- Lines up a dividing head with the 16 mm T-slot of a milling table. Two keys sit in line under the head's base, 104 mm apart.
- Above: a groove in the base's sole, 16 mm wide and 4 mm deep. Its floor has an M6 thread, 11 mm deep, at each key's place. Bolt slots cut the groove off 16 mm ahead of the front thread and 13 mm behind the rear one.
- Below: the straight sides of the T-slot. Nothing may catch on the slot as the head is set down.
- Load: the table bolts normally hold the head. If they slip, a sideways cut of 1,500 N, 306 mm ahead of the rear key, puts 1,500 x 306/104 = 4.4 kN on the front one.
- Coolant and chips all day; the head is often moved between tables.
- 800 a year.

The key has to fit two slots of the same width, so it is a plain block, 15.98 mm wide and 10 mm high. Four millimetres sit in the base's groove and six reach into the table. The 0.02 mm of play in the groove and as much again in a table slot of exactly 16 mm, over 104 mm between keys, turn the head by at most 1.3 minutes of arc. A wider slot adds to that.

It is 22 mm long, so the rear key ends 2 mm short of its bolt slot. If the bolts slip, 4,400 N on a 22 x 4 mm side is 50 MPa.

An M6 socket screw holds it from below. The counterbore is 11 mm wide and 6.5 mm deep, so the 6 mm head stays 0.5 mm inside the key and cannot catch. That leaves 3.5 mm of steel under the head.

Square lower edges on the key itself would still catch, with only 0.01 mm to spare on each side of the slot. So all four have a 1 mm chamfer at 45 degrees to lead the key in. That leaves 5 mm of straight side in the table, still more than the 4 mm in the groove.

I mill it from C45 flat bar, then harden it against wear from repeated setting, and grind only the two sides that locate.

The model, in build123d:

```python
"""Table key, drawn upside down: z = 0 lies on the floor of the base's groove, and +z points down into the table."""

from build123d import *

SLIP = 0.02
CLEARANCE = {4: 4.5, 5: 5.5, 6: 6.6, 8: 9, 10: 11}
COUNTERBORE = {6: 11, 8: 15, 10: 17}
TENON_W = 16
TENON_L = 22
TENON_H = 10
TENON_HEAD = 6.5
UP = (Align.CENTER, Align.CENTER, Align.MIN)

with BuildPart() as key:
    Box(TENON_W - SLIP, TENON_L, TENON_H, align=UP)
    chamfer(key.edges().group_by(Axis.Z)[-1], 1)  # leads the key into the table's slot
    with Locations((0, 0, TENON_H)):
        CounterBoreHole(CLEARANCE[6] / 2, COUNTERBORE[6] / 2, TENON_HEAD)

result = key.part
```
